This is the rotor that turns clockwise, seen from above, on a 55 g indoor racing drone. Each drone has two.

It goes on a plain steel shaft, 1 mm across, that stands 4.3 mm above the motor's bearing boss. Staff push it on and pull it off by hand; there is no thread or flat. The motor gives 1.5 mN·m continuously at 30,000 rpm. From it we need 14 g of lift at 21,000 rpm to hover, and at least 24 g at 30,000 rpm. The nearest fixed part at blade height is 29.2 mm from the shaft's axis, and the next rotor's axis is 64.4 mm away.

Beginners fly into gates, walls and now and then a finger, so it should bend before it breaks or cuts. Plan for 4,000 a year plus spares.

Polypropylene bends in a strike and springs back, and moulding repeats a twisted blade cheaply in these numbers.

Two blades reach 27.5 mm, 1.7 clear of the nearest part. They are widest, 7.4 mm, at 16 mm radius. The angle falls from 27° at the root to 8° at the tip, a pitch of about 22 mm over the working part. I estimate 28 g at 30,000 rpm for 1.4 mN·m, still to be tested.

Sections are about 0.9 thick with blunt 0.6 edges, which fill in the mould and are kinder to fingers. At full speed a blade of about 0.11 g pulls 0.00011 × 0.014 × 3142² = 15 N, some 4.5 MPa at the root.

The hub is 4 mm across and domed, with a 3 mm stem that ends 0.4 above the bearing boss. Its blind bore has four flats 0.9 apart, which crush 0.1 on the shaft. The round corners between them take the displaced plastic, so a hand push is enough. A short cone leads the shaft in.

The model, in CadQuery:

```python
"""CW propeller. Z is up along the shaft; the origin is the middle of the hub's cylinder, 4.6 mm above the motor's bearing boss."""

import math
import cadquery as cq

HUB_D = 4
HUB_H = 3
STEM_D = 3
STEM_L = 2.7
PROP_BORE, PROP_FLATS, BORE_TOP = 1.15, 0.9, -0.3  # four flats in the bore crush 0.1 tight on the shaft
CAMBER, EDGE_T = 0.03, 0.6
BLADE = [  # radius, width in plan, angle, thickness; the tips are thick enough to fill
    (1, 3.1, 27, 1.2), (4, 4.2, 25, 1.1), (7, 5.4, 22, 1), (10, 6.4, 18, 0.9), (13, 7.1, 15, 0.9), (16, 7.4, 12.5, 0.9),
    (19, 7.2, 10.5, 0.9), (21.5, 6.6, 9.5, 0.9), (23.5, 5.7, 9, 0.9), (25.2, 4.5, 8.5, 0.9), (26.4, 3.2, 8, 0.9),
    (27.1, 2, 8, 0.8), (27.5, 0.7, 8, 0.7)]


def camber_point(radius, y, angle, hand):
    """A point midway between the blade's two faces; hand is 1 for anticlockwise."""
    return cq.Vector(radius, y, hand * y * math.tan(math.radians(angle)) - CAMBER * y * y)


def blade_section(radius, width, angle, thickness, hand):
    left, middle, right = (camber_point(radius, y, angle, hand) for y in (-width / 2, 0, width / 2))
    edge, belly = cq.Vector(0, 0, EDGE_T / 2), cq.Vector(0, 0, thickness / 2)
    chord = (left + right) * 0.5
    return cq.Wire.assembleEdges([
        cq.Edge.makeBezier([left + edge, (middle + belly) * 2 - chord - edge, right + edge]),
        cq.Edge.makeLine(right + edge, right - edge),
        cq.Edge.makeBezier([right - edge, (middle - belly) * 2 - chord + edge, left - edge]),
        cq.Edge.makeLine(left - edge, left + edge)])


hand = -1

top, foot = HUB_H / 2, -HUB_H / 2 - STEM_L
blade = cq.Workplane(obj=cq.Solid.makeLoft([blade_section(*row, hand) for row in BLADE]))
hub = (
    cq.Workplane("XZ")
    .moveTo(0, foot)
    .lineTo(STEM_D / 2 - 0.1, foot)
    .lineTo(STEM_D / 2, -top - 0.5)
    .lineTo(HUB_D / 2, -top)
    .lineTo(HUB_D / 2, top)
    .tangentArcPoint((0, top + HUB_D / 2), relative=False)
    .close()
    .revolve(360, (0, 0, 0), (0, 1, 0))
)
bore = (
    cq.Workplane("XY", origin=(0, 0, foot))
    .circle(PROP_BORE / 2)
    .extrude(BORE_TOP - foot)
    .intersect(cq.Workplane("XY", origin=(0, 0, foot)).rect(PROP_FLATS, PROP_FLATS).extrude(BORE_TOP - foot))
)
lead_in = cq.Workplane(
    obj=cq.Solid.makeCone(PROP_BORE / 2 + 0.1, PROP_FLATS / 2 - 0.05, 0.4, pnt=cq.Vector(0, 0, foot)))

propeller = (
    blade
    .union(blade.rotate((0, 0, 0), (0, 0, 1), 180))
    .union(hub)
    .cut(bore)
    .cut(lead_in)
)

result = propeller
```
